- Keeps the turning rim of a dial indicator on its case, and gives it a light, even drag.
- Case: a groove 1.0 mm wide with its floor at 50 mm diameter, cut in a seat 51.92 mm across. The part goes on over that seat.
- Rim: 52 mm bore, with a greased groove of 52.9 mm diameter facing the case's. The groove is 1.0 mm wide at full depth, and its rear side is a 45 degree ramp. The rim's mouth flares to 53.8 mm.
- The rim is pushed on from the front with nothing to hold the part closed, and must come off again for repair with a pull of some 30 N.
- Drag: fingers should turn the rim easily, with less than 100 N mm.
- Must not rust under oily hands.
- 50,000 a year.

A round snap ring would have to sit in both grooves all the way round, and would be hard to close while the rim goes on. I bend a ring with four lobes instead. Its flats lie on the floor of the case's groove, and the lobes between them reach out into the rim's.

The wire is 0.8 mm, which drops into the 1 mm groove with 0.2 mm to spare. Free, the lobes are 53.3 mm across, so the 53.8 mm mouth takes them in and squeezes them as the rim is pushed home. In the 52.9 mm groove each lobe stays pressed in by 0.2 mm; that makes the drag, estimated at under 50 N mm and still to be tested.

A gap of about 5 mm lets the ring be spread over the seat.

The material is 301 stainless spring wire, formed on a wire bender: it needs no plating, and nothing is cut to waste.

The part in FreeCAD (millimetres):

```python
"""Bezel ring."""

from math import cos, radians, sin
import FreeCAD as App
import Part
from FreeCAD import Vector


def polar(r, angle):
    return Vector(r * cos(radians(angle)), r * sin(radians(angle)), 0)


RING_GROOVE_D = 50
BEZEL_GROOVE_D = 52.9
RING_WIRE, RING_LOBES, RING_PRELOAD, RING_END = 0.8, 4, 0.2, 18  # its lobes spring into the groove: 0.05 N m turns the bezel, 30 N pulls it off
RING_INNER, RING_OUTER, RING_ARC = (RING_GROOVE_D + RING_WIRE) / 2, (BEZEL_GROOVE_D - RING_WIRE) / 2 + RING_PRELOAD, 180 / RING_LOBES
RING_SHIFT = (RING_OUTER - RING_INNER) / (2 - 2 * cos(radians(RING_ARC / 2)))
RING_FLAT, RING_LOBE = (RING_INNER + RING_SHIFT, RING_ARC), (RING_OUTER - RING_SHIFT, RING_ARC)
RING_ARCS = [(RING_FLAT[0], RING_END), *[RING_LOBE, RING_FLAT] * (RING_LOBES - 1), RING_LOBE, (RING_FLAT[0], RING_END)]
RING_START = polar(RING_FLAT[0], RING_ARC / 2 - RING_END) - Vector(RING_SHIFT, 0, 0)
RING_HEADING = polar(1, 90 + RING_ARC / 2 - RING_END)

# In its free shape; the bezel presses the lobes in by RING_PRELOAD
edges = []
last, turn = RING_START, RING_ARC / 2 - RING_END
for r, angle in RING_ARCS:
    start = last
    center = start - polar(r, turn)
    middle = center + polar(r, turn + angle / 2)
    turn += angle
    last = center + polar(r, turn)
    edges.append(Part.Arc(start, middle, last).toShape())
path = Part.Wire(edges)

profile = Part.Wire([Part.Circle(RING_START, RING_HEADING, RING_WIRE / 2).toShape()])
ring = path.makePipeShell([profile], True, False)

result = ring
Part.show(result)
```
